- Presses two copper contact leaves onto a fuse blade; the leaves have no useful spring of their own.
- Datum: two locating pegs, 4 mm wide and 0.7 mm high, one on the outside of each leaf.
- Leaves: 9.8 mm over their outer faces when empty, 11 mm with a blade between them.
- Force: about 190 N on each leaf with the blade in.
- Leaves and blade end up to 15.5 mm beyond the pegs; the spring comes on from that side and must clear them.
- The leaves' flat part is 15 mm high, centred on the pegs.
- Warm contacts in a switchboard at up to 55 °C; the force must last.
- 72,000 a year.

A U-shaped clip reaches round the leaves' ends and needs no fastener. I make it from stainless 301 strip, 14 x 1.5 mm, which fits the 15 mm flat. The strip is pierced and cropped, then folded over a mandrel.

The back lies 28 mm beyond the pegs. That clears the leaves and gives legs long enough to bend. Each leg closes in to a knee 6 mm from the peg and, on the empty leaves, runs parallel from there. As the blade spreads the legs, their tips lift and the knees bear, so the working lever is 22 mm.

The model shows the clip in its free shape, not as it sits on the empty leaves, 9.8 mm between the knees. Made to that wider shape it would be too weak: a blade spreads each leg by only 0.6 mm, and at about 125 N per mm that gives 75 N, not 190 N. So each leg is bent 2.8° further in at the back, which leaves 7.9 mm between the free knees. The blade then spreads each leg by 1.5 mm, for about 190 N. The free tips are 6.8 mm apart, so the clip is spread as it goes on.

The stress is 190 x 22 x 6 / (14 x 1.5²) = 800 MPa, and about 870 MPa on the inside of the bends. Hard-rolled 301 yields at around 1,200 MPa, which leaves room for warmth. Bends have a 6 mm inner radius to keep this peak low.

Holes of 4.2 mm drop over the pegs. They lie beyond the knees, outside the loaded length.

The model, in FreeCAD:

```python
"""Jaw spring, drawn in its free shape, before it is spread over the leaves.
The pegs lie on a line along x at y = 0, z = -15.5; the back is toward +y."""

import math

import FreeCAD as App
import Part
from FreeCAD import Vector

JAW_T = 2.5
JAW_GAP = 4.8
PEG_D = 4
PEG_Z = -15.5
CLIP_T, CLIP_W, CLIP_R, CLIP_TIP, CLIP_KNEE, CLIP_BACK = 1.5, 14, 6, -6, 6, 28  # the spring bears on the leaves with its knees
CLIP_X = JAW_GAP / 2 + JAW_T + CLIP_T / 2  # each leg as it sits on the empty leaves
CLIP_FREE = 2.8  # degrees that each leg is bent further in; 0 draws the clip as it sits
CLIP_BEND = CLIP_BACK - 3  # the middle of the bend, about which the leg turns


def both(side):
    """The whole of a symmetric outline, from its right side."""
    return [(-x, y) for x, y in reversed(side)] + list(side)


def strip(z, path, thickness, radius, width):
    """Sheet metal bent along its middle line."""
    points = [Vector(x, y, z - width / 2) for x, y in path]
    r = radius + thickness / 2

    # points of the middle line with its direction there: three for each bend
    stations = [(points[0], (points[1] - points[0]).normalize())]
    for a, p, b in zip(points, points[1:], points[2:]):
        u = (p - a).normalize()
        v = (b - p).normalize()
        half = u.getAngle(v) / 2
        t = r * math.tan(half)
        middle = p + (v - u).normalize() * (r / math.cos(half) - r)
        stations += [(p - u * t, u), (middle, (u + v).normalize()), (p + v * t, v)]
    stations.append((points[-1], (points[-1] - points[-2]).normalize()))

    # up one side of the sheet and back down the other
    right = [p - Vector(0, 0, 1).cross(u) * (thickness / 2) for p, u in stations]
    left = [p + Vector(0, 0, 1).cross(u) * (thickness / 2) for p, u in reversed(stations)]
    edges = []
    for side, other in ((right, left), (left, right)):
        for i in range(0, len(side) - 2, 3):
            edges.append(Part.LineSegment(side[i], side[i + 1]).toShape())
            edges.append(Part.Arc(side[i + 1], side[i + 2], side[i + 3]).toShape())
        edges.append(Part.LineSegment(side[-2], side[-1]).toShape())
        edges.append(Part.LineSegment(side[-1], other[0]).toShape())

    section = Part.Face(Part.Wire(edges))
    return section.extrude(Vector(0, 0, width))


def freed(x, y):
    """Moves a point of the right leg from where it sits on the leaves to where it lies free."""
    return x - (CLIP_BEND - y) * math.tan(math.radians(CLIP_FREE)), y


CLIP_PATH = both([freed(CLIP_X + 3.5, CLIP_BACK), freed(CLIP_X, CLIP_KNEE), freed(CLIP_X, CLIP_TIP)])


def make_jaw_spring():
    spring = strip(PEG_Z, CLIP_PATH, CLIP_T, CLIP_R, CLIP_W)
    peg_hole = Part.makeCylinder(PEG_D / 2 + 0.1, 4 * CLIP_X, Vector(-2 * CLIP_X, 0, PEG_Z), Vector(1, 0, 0))
    return spring.cut(peg_hole)


result = make_jaw_spring()
Part.show(result)
```
